A palm-sized drone takes its commands on 2.4 GHz, and the receiver on its lower circuit board needs an antenna that stands clear of the electronics above.

Datum: the centre of a plated 0.7 mm hole, at the underside of that board, which is 1.0 mm thick.

- A second board lies from 5.3 to 6.3 mm up and covers the hole. Its edge is 2.3 mm to the left.
- The camera's mount reaches about 4.5 mm left of the hole at 10 mm up.
- A propeller's duct starts 3.5 mm to the left and reaches 2.8 mm up. Nothing else is in the way.
- The carry case leaves 48 mm above the datum.
- It gets knocked in crashes, and owners will bend it back by hand.
- 20,000 a year.

A quarter wave at 2.4 GHz is 300 / 2.4 / 4 = 31 mm, and a plain wire of that length is the lightest antenna that works. I use 0.4 mm copper, cut and bent. Copper solders into the hole, and it can be straightened after a crash.

The route is set by what lies above. The wire rises from the hole, steps 4 mm to the left, passing about 0.8 mm under the upper board's edge, then climbs clear of that board. It is 5.3 mm out at 10 mm up, which takes it round the camera's mount, and from there it leans back in a little to its tip at 27 mm.

Along the bends it measures 30.9 mm, of which 2 mm are in and below the board. All the bends lie in one plane with the same 1.5 mm radius, so one simple tool makes them.

The part in CadQuery (millimetres):

```python
"""Receiver antenna."""

import cadquery as cq

RX_WIRE, RX_BEND = 0.4, 1.5
RX_PATH = ((0, 0, -1), (0, 0, 3.6), (-4, 0, 4.8), (-5.3, 0, 10), (-3.6, 0, 20.4), (-3.9, 0, 27.1))


def make_receiver_antenna():
    """Quarter wave at 2.4 GHz."""
    path = cq.Wire.makePolygon([cq.Vector(p) for p in RX_PATH]).fillet(RX_BEND)
    return (
        cq.Workplane("XY", origin=RX_PATH[0])
        .circle(RX_WIRE / 2)
        .sweep(cq.Workplane(obj=path))
    )


result = make_receiver_antenna()
```
